This plate closes the frame of a cleaning robot under its head and carries head, lid and fan, under 10 kg together. Positions are in mm from the robot's vertical axis, x to the rear.

- Four posts end under it at (±100, ±194), each tapped M6. A cover's flange slides over the top there, so nothing may stand proud.
- The covers' inner wall round it is 447 × 417, its corners rounded by 127, with a 1.5 fillet above.
- Two tanks rise through it, x −93 to 196, y ±178, front corners rounded by 30 and rear corners by 96.
- The fan at (−154, 0) breathes through a circle of 55.
- Leads pass at (−137, ±152) in 36 holes.
- M4 screws come from above at (±50, ±190), (179, ±161), (209, ±22), (−182, ±123), (−122, ±123), and round the fan at radius 64, ±60 and ±115 degrees from the rear; from below at (−207, ±25).
- Damp air; 1,000 a year.

Everything here is holes in one plane, so the part is a flat plate: laser-cut, then tapped and countersunk in a jig.

The thickness follows from the screws. An M6 countersunk head is 3.7 mm high, and must end flush under the sliding flange, so 4 mm is the least standard gauge that holds it. In 4 mm of steel an M4 thread has more than five turns, and all 18 small screws go straight into the plate without nuts. Aluminium would hold threads that are undone for service less well.

The outline is 443 × 413 mm, 2 mm inside the covers' wall and clear of its fillet. The tank opening runs from x −96 to 200 and y ±182, which gives the tanks 3 to 4 mm all round. It leaves side strips about 25 mm wide, with the posts' screws near their middle. The fan gets a 60 mm hole. Zinc plating keeps off rust.

The model, in FreeCAD:

```python
"""Head deck. z = 0 is the floor under the robot."""

import FreeCAD as App
import Part
from FreeCAD import Vector
from math import cos, radians, sin

SIDES = (-1, 1)
CLEAR = {3: 3.4, 4: 4.5, 5: 5.5, 6: 6.6, 8: 9, 10: 10.5}  # clearance holes for screws


def both(*points):
    """The points and their images in the robot's middle plane."""
    return [(x, side * y) for x, y in points for side in SIDES]


def polar(r, angle, x=0, y=0):
    return x + r * cos(radians(angle)), y + r * sin(radians(angle))


WALL = 3
MIDDLE = ((208, 556, 516, 153), (350, 512, 476, 142), (497, 452, 422, 130))
HEAD_DECK_Z = 490
HEAD_DECK_TOP = 494
HEAVY = 4
POSTS = both((-100, 194), (100, 194))
WELL_X, WELL_Y, WELL_R, WELL_FRONT = 200, 182, 100, -96  # the opening for the tanks
HEAD_SCREWS = both((-50, 190), (50, 190), (179, 161), (209, 22))  # the first pair frees the front cover, the last holds the latch
FAN_X, FAN_SCREW_R = -154, 64
FAN_SCREWS = [polar(FAN_SCREW_R, a, FAN_X) for a in (60, 115, -115, -60)]
BRIDGE_SCREWS = both((-182, 123), (-122, 123))
HEAD_CABLE_AT, HEAD_CABLE_D, EXHAUST_HOLE = (-137, 152), 36, 60


def plan(skin, z, inset=0):
    """Length, width and corner radius of a tier at height z, so far inside its skin."""
    sizes = [0, 0, 0]
    for row in skin:
        share = 1
        for other in skin:
            share *= 1 if other is row else (z - other[0]) / (row[0] - other[0])
        sizes = [s + share * v for s, v in zip(sizes, row[1:])]
    return sizes[0] - 2 * inset, sizes[1] - 2 * inset, sizes[2] - inset


def rounded(front, back, y, front_radius, back_radius):
    """A block as thick as the deck, from front to back and y to each side, with rounded corners."""
    block = Part.makeBox(back - front, 2 * y, HEAVY, Vector(front, -y, HEAD_DECK_Z))
    for x, radius in ((front, front_radius), (back, back_radius)):
        corners = [e for e in block.Edges
                   if e.BoundBox.ZLength > HEAVY / 2 and abs(e.CenterOfMass.x - x) < 0.01]
        block = block.makeFillet(radius, corners)
    return block


def well():
    """The opening through which the tanks rise into the head."""
    return rounded(WELL_FRONT, WELL_X, WELL_Y, 30, WELL_R)


def countersink(d, depth, x, y):
    """The hole for an ISO 10642 screw, down from the top of the deck."""
    head, hole = 1.12 * d, CLEAR[d] / 2
    cone = Part.makeCone(hole, head, head - hole, Vector(x, y, HEAD_DECK_TOP - (head - hole)))
    shank = Part.makeCylinder(hole, depth - (head - hole), Vector(x, y, HEAD_DECK_TOP - depth))
    return cone.fuse(shank)


MUFFLER_X = -196
MUFFLER_WALL = 2
MOUNTING_X = MUFFLER_X + MUFFLER_WALL
MOUNTING_SCREWS = both((MOUNTING_X - 13, 25))


def pattern(groups):
    """Holes through the deck, (points, diameter) for each size."""
    return [Part.makeCylinder(d / 2, HEAVY, Vector(x, y, HEAD_DECK_Z))
            for points, d in groups for x, y in points]


def head_floor_openings():
    return [well()] + pattern([([(FAN_X, 0)], EXHAUST_HOLE), (both(HEAD_CABLE_AT), HEAD_CABLE_D)])


length, width, radius = plan(MIDDLE, HEAD_DECK_TOP, WALL + 2)
deck = rounded(-length / 2, length / 2, width / 2, radius, radius)
deck = deck.cut(head_floor_openings())
deck = deck.cut(pattern([(HEAD_SCREWS + FAN_SCREWS + BRIDGE_SCREWS + MOUNTING_SCREWS, 4)]))
deck = deck.cut([countersink(6, HEAVY, x, y) for x, y in POSTS])

result = deck.removeSplitter()
Part.show(result)
```
